This is the last piece of a heavy hire robot, where every customer bolts on a tool.

- Datum: the face of the wrist reducer's output. It has a spigot 60 mm across and 6 mm high, twelve M8 threads on a 100 mm circle from 15°, and a 6 mm pin hole at radius 50 and 180°.
- Screw heads on the reducer's still case, out to 79 mm radius, end 4 mm behind the datum.
- Tool face to ISO 9409-1-125-6-M10: pilot 80 H7, six M10 on a 125 mm circle from 0°, dowel 10 H7 at 90°. It should lie at most 25 mm from the datum, to keep the load's lever short.
- A gauge with a 6 mm pin finds the zero position at the rim, at 270°.
- Load: 165 kg, centred 250 mm ahead; 1,200 N m of twist at peak.
- Tools change often, in grinding dust. 200 a year.

Threads that many customers will use need a hard material, so the flange is turned from heat-treated 42CrMo4 bar, not aluminium. It is a plain disc, 160 mm across and 20 mm thick, and passes 4 mm over the still screw heads.

Two bores meet in the middle: 60 mm from behind, 12 mm deep, for the reducer's spigot, and the 80 mm tool pilot, 8 mm deep, in front.

The twelve M8 heads sink 9 mm, below the tool face. The tightest place is between these counterbores and the pilot, where 2.5 mm remains. At 1,200 N m each screw has to hold 2 kN by friction, well within an M8 of class 12.9.

The M10 threads go right through, so all 20 mm are usable. The 6 mm hole at 180° takes the pin that clocks the flange, and a blind one in the rim takes the zero gauge.

The model, in CadQuery:

```python
"""Tool flange."""

import cadquery as cq

CLEAR = {8: 9}

FLANGE_THICK = 20
FLANGE_D = 160
SPIGOT = 60  # the carrier's pilot
BORE = (80, 8)
EDGE = 0.8  # a chamfer on every edge that stands out
CARRIER_CIRCLE = 100
TOOL_CIRCLE = 125


def stands_out(edge):
    """All round edges but the inner corner at the foot of the wide bore."""
    if edge.geomType() != "CIRCLE":
        return False
    in_corner = abs(edge.radius() - BORE[0] / 2) < 0.01 and edge.Center().z < FLANGE_THICK - 0.01
    return not in_corner


TOOL_FACE = cq.Plane(origin=(0, 0, FLANGE_THICK), xDir=(1, 0, 0), normal=(0, 0, 1))

# the round piece, from z = 0 up
flange = (
    cq.Workplane("XY")
    .circle(FLANGE_D / 2)
    .circle(SPIGOT / 2)
    .extrude(FLANGE_THICK)
    .copyWorkplane(cq.Workplane(TOOL_FACE))
    .circle(BORE[0] / 2)
    .cutBlind(-BORE[1])
    .edges()
    .filter(stands_out)
    .chamfer(EDGE)
)

flange = (
    flange.copyWorkplane(cq.Workplane(TOOL_FACE))
    # carrier screws
    .polarArray(CARRIER_CIRCLE / 2, 15, 360, 12)
    .cboreHole(CLEAR[8], 15, 9)
    # tool screws
    .copyWorkplane(cq.Workplane(TOOL_FACE))
    .polarArray(TOOL_CIRCLE / 2, 0, 360, 6)
    .hole(10)
    # tool dowel
    .copyWorkplane(cq.Workplane(TOOL_FACE))
    .pushPoints([(0, TOOL_CIRCLE / 2)])
    .hole(10)
    # carrier dowel
    .copyWorkplane(cq.Workplane(TOOL_FACE))
    .pushPoints([(-CARRIER_CIRCLE / 2, 0)])
    .hole(6)
)

# Each axis has one in either link. At zero they stand in line, and a setting gauge with two pins drops into both
zero_hole = (
    cq.Workplane("XZ", origin=(0, -FLANGE_D / 2 + 8, FLANGE_THICK / 2))
    .circle(6 / 2)
    .extrude(8 + 0.5)
)

result = flange.cut(zero_hole)
```
